- Carries a robot's forearm on its roll drive, and keeps the drive's gears in grease.
- Datum: forearm axis at the elbow's front face, in mm. x forward, y sideways, z up.
- Elbow: M6 threads at y −58, 59, 94 and z −52, 50. Dowels 6 at (−46, −60), (96, 34). Behind the face, its opening has radius 54 round the axis for 17 mm and 44 further in. Round the motor's axis, at y 50, it is 44. The face spans y −68 to 105 and z −66 to 64.
- Reducer: flange seat x 20, pilot 90 × 27.5 long, twelve M4 on 102.
- Neck ring: x 20, four M3 on 126.
- Gears: 56 and 48 across, on the two axes, between x −22 and −10.
- Motor plate: face x −28. M4 at (−24, ±27), (50, ±36). Dowels 4 at (−36, 0), (86, 0).
- Two M10 × 1 grease ports, reachable from the front.
- An ear out to y −80, 14 thick, with a spare M5 thread at (−74, 12), which a painted screw shuts.
- Loads: 78 N m torque, 68 N m static tilt.
- 400 a year.

The case is a flange with a neck in front and a two-lobed box behind. That shape suits a sand casting in A356, milled from both ends. Straight sides, up to 28 mm long, would drag on the sand as the pattern is drawn. So they come in by 1.2° from x 0 toward both ends, which takes 0.6 mm off the box's radius at the rear and 0.4 mm off the neck's at the front.

The flange is 8 mm thick and bolts to the elbow. The neck, 138 mm across at its root, brings the reducer's seat 20 mm forward and leaves 23.6 mm of metal round the 90 mm bore for the M4 and M3 threads. Behind the flange a collar of radius 52 mm surrounds the bore, 2 mm clear of the elbow's opening.

The gears' room is milled from the rear with radii of 31 and 27 mm, so 3 mm of grease space lies round each gear's tips. The lobes outside it have a radius of 42 mm at x 0 and 41.4 mm at the rear. The rim between takes the motor plate's screws and dowels, and still clears the opening by 2 mm.

Both grease ports lie at y 77, outside the neck, where a straight drilling reaches the room.

The part in CadQuery (millimetres):

```python
"""J4 gear case. x counts from J3, the elbow's axis, so the elbow's front face, the brief's x 0, lies at x 168 here."""

import math
import cadquery as cq

ELBOW_RISE = 120  # J3 to the forearm's axis
PITCH = {3: 0.5, 4: 0.7, 5: 0.8}
CLEARANCE = {6: 6.6}
LEAD_IN = 0.5
DRAFT = 1.2  # degrees, on what is cast in green sand
DOWEL_PRESS = 0.02
DOWEL_PLAY = 0.03
DRAIN_PLUG_L = 8

GEAR_MODULE, J4_GEAR_TEETH, J4_PINION_TEETH = 1, 54, 46
J4_CASE_PCD = 102
J4_BODY_D = 90
J4_BODY_L = 27.5
ELBOW_NEAR = -68
ELBOW_FAR = 105
ELBOW_REAR, ELBOW_FRONT, ELBOW_CHIN = -83, 168, 54
SEAM_REAR_Z, SEAM_ANGLE = 88, 21
CASE_T = 8
NECK_D = 138
NECK_X = 188
RING_PCD = 126
CASE_REAR = 140
CASE_LOBE_R = 42
CASE_COLLAR = (154, 52)
CASE_EAR, CASE_EAR_SCREW = (-80, -24, 18, 14), (-74, 12)  # its edge, from and to in z, thickness
J4_PORTS = [(77, -10), (77, 10)]  # grease goes in at one and purges at the other, which then takes the relief plug
CASE_BOLTS, CASE_DOWELS = [(y, z) for y in (-58, 59, 94) for z in (-52, 50)], [(-46, -60), (96, 34)]
J4_PLATE_SCREWS, J4_PLATE_DOWELS = [(-24, 27), (-24, -27), (50, 36), (50, -36)], [(-36, 0), (86, 0)]
GEAR_ROOM = (31, 27)  # round J4's gear and its pinion

J4_OFFSET = GEAR_MODULE * (J4_GEAR_TEETH + J4_PINION_TEETH) / 2
ELBOW_TOP = SEAM_REAR_Z + (ELBOW_FRONT - ELBOW_REAR) * math.tan(math.radians(SEAM_ANGLE))
J4_FLOOR = NECK_X - J4_BODY_L - 0.5


def front(x):
    """Looks toward +x; its sketches are drawn in y and z."""
    return cq.Workplane("YZ", origin=(x, 0, 0))


def rear(x):
    return cq.Workplane(cq.Plane((x, 0, 0), (0, 1, 0), (-1, 0, 0)))


def drafted(height):
    """How far a drafted wall comes in over its height."""
    return height * math.tan(math.radians(DRAFT))


def oblong(y0, y1, z0, z1, r):
    return (
        cq.Sketch()
        .push([((y0 + y1) / 2, (z0 + z1) / 2)])
        .rect(y1 - y0, z1 - z0)
        .reset()
        .vertices()
        .fillet(r)
    )


def prism(x, y0, y1, z0, z1, r, height, edge):
    """A drafted oblong drawn out from x toward the front; edge is the radius at its far end."""
    by = drafted(height)
    foot = oblong(y0, y1, z0, z1, r)
    end = oblong(y0 + by, y1 - by, z0 + by, z1 - by, r - by)
    return (
        front(x)
        .placeSketch(foot, end.moved(cq.Location(cq.Vector(0, 0, height))))
        .loft(ruled=True)
        .faces(">X")
        .edges()
        .fillet(edge)
    )


def turned(section):
    """A section of (x, radius), turned about the forearm's axis."""
    return cq.Workplane("XY").polyline(section).close().revolve(360, (0, 0, 0), (1, 0, 0))


def holes(spots, d, depth, drill_d, drill_depth, point=140):
    """Blind holes: depth is that of the full diameter, and the drill goes on to drill_depth."""
    r, core = d / 2, drill_d / 2
    tip = drill_depth + core / math.tan(math.radians(point / 2))
    tool = (
        cq.Workplane("XZ")
        .polyline([(0, 0), (r, 0), (r, -depth), (core, -depth), (core, -drill_depth), (0, -tip)])
        .close()
        .revolve(360, (0, 0, 0), (0, 1, 0))
        .val()
    )
    return spots.eachpoint(lambda loc: tool.moved(loc), True)


def tapped(spots, m, depth, pitch=None, drilled=0):
    pitch = pitch or PITCH[m]
    return holes(spots, m, depth, m - pitch, drilled or depth + 3 * pitch)


def pinned(spots, d, depth):
    """Reamed small, to grip a dowel."""
    return holes(spots, d - DOWEL_PRESS, depth, round(d - DOWEL_PRESS - 0.2, 1), depth + 1)


def in_neck_corner(edge):
    """Whether an edge is one in which the neck meets the flange."""
    ends = (edge.startPoint(), edge.endPoint())
    return (
        ELBOW_FRONT + 0.1 < edge.Center().x < ELBOW_FRONT + CASE_T + 0.01
        and all(math.hypot(p.y, p.z) < NECK_D / 2 + 0.01 for p in ends)
    )


# Its pattern parts at the elbow's front face, and the sides come in from there toward both ends.
r, box = CASE_LOBE_R, ELBOW_FRONT - CASE_REAR
neck_end = NECK_D / 2 - drafted(NECK_X - ELBOW_FRONT)
collar_end = CASE_COLLAR[1] - drafted(ELBOW_FRONT - CASE_COLLAR[0])

flange = prism(
    ELBOW_FRONT, ELBOW_NEAR + 1, ELBOW_FAR - 1,
    ELBOW_CHIN - ELBOW_RISE, round(ELBOW_TOP) - ELBOW_RISE, 10, CASE_T, edge=2,
)
neck = turned([(ELBOW_FRONT, 0), (ELBOW_FRONT, NECK_D / 2), (NECK_X, neck_end), (NECK_X, 0)])
ear = prism(ELBOW_FRONT, CASE_EAR[0], -NECK_D / 2 + 12, *CASE_EAR[1:3], 5, CASE_EAR[3], edge=2)
collar = (
    turned([
        (CASE_COLLAR[0] - 3, 0), (CASE_COLLAR[0] - 3, r - 2), (CASE_COLLAR[0], collar_end),
        (ELBOW_FRONT, CASE_COLLAR[1]), (ELBOW_FRONT, 0),
    ])
    .edges(cq.selectors.RadiusNthSelector(1))
    .fillet(3)
)
gear_box = (
    rear(ELBOW_FRONT)
    .center(J4_OFFSET / 2, 0)
    .slot2D(J4_OFFSET + 2 * r, 2 * r)
    .workplane(offset=box)
    .slot2D(J4_OFFSET + 2 * (r - drafted(box)), 2 * (r - drafted(box)))
    .loft(ruled=True)
)

case = (
    flange.union(neck)
    .edges()
    .filter(in_neck_corner)
    .fillet(2)
    .union(ear)
    .union(collar)
    .union(gear_box)
)

# gears' room
room_depth = J4_FLOOR - CASE_REAR + 0.5
case = case.cut(front(CASE_REAR).circle(GEAR_ROOM[0]).extrude(room_depth)).cut(
    front(CASE_REAR)
    .center(J4_OFFSET / 2, 0)
    .slot2D(J4_OFFSET + 2 * GEAR_ROOM[1], 2 * GEAR_ROOM[1])
    .extrude(room_depth)
)

# motor plate and its dowels
case = case.cut(tapped(rear(CASE_REAR).pushPoints(J4_PLATE_SCREWS), 4, 10))
case = case.cut(pinned(rear(CASE_REAR).pushPoints(J4_PLATE_DOWELS), 4, 7))

# elbow housing and its dowels
case = case.cut(front(ELBOW_FRONT).pushPoints(CASE_BOLTS).circle(CLEARANCE[6] / 2).extrude(CASE_T))
case = case.cut(front(ELBOW_FRONT).pushPoints(CASE_DOWELS).circle((6 + DOWEL_PLAY) / 2).extrude(CASE_T))

# reducer's seat
case = case.cut(turned([
    (J4_FLOOR, 0), (J4_FLOOR, J4_BODY_D / 2), (NECK_X - LEAD_IN, J4_BODY_D / 2),
    (NECK_X, J4_BODY_D / 2 + LEAD_IN), (NECK_X, 0),
]))

# reducer, neck ring and ear
case = case.cut(tapped(front(NECK_X).polarArray(J4_CASE_PCD / 2, 0, 360, 12), 4, 9))
case = case.cut(tapped(front(NECK_X).polarArray(RING_PCD / 2, 45, 360, 4), 3, 8))
case = case.cut(tapped(front(ELBOW_FRONT + CASE_EAR[3]).pushPoints([CASE_EAR_SCREW]), 5, 9))

# J4 grease, for taper plugs
case = case.cut(tapped(
    front(ELBOW_FRONT + CASE_T).pushPoints(J4_PORTS), 10, DRAIN_PLUG_L + 5,
    pitch=1, drilled=ELBOW_FRONT + CASE_T - J4_FLOOR + 8,
))

result = case
```
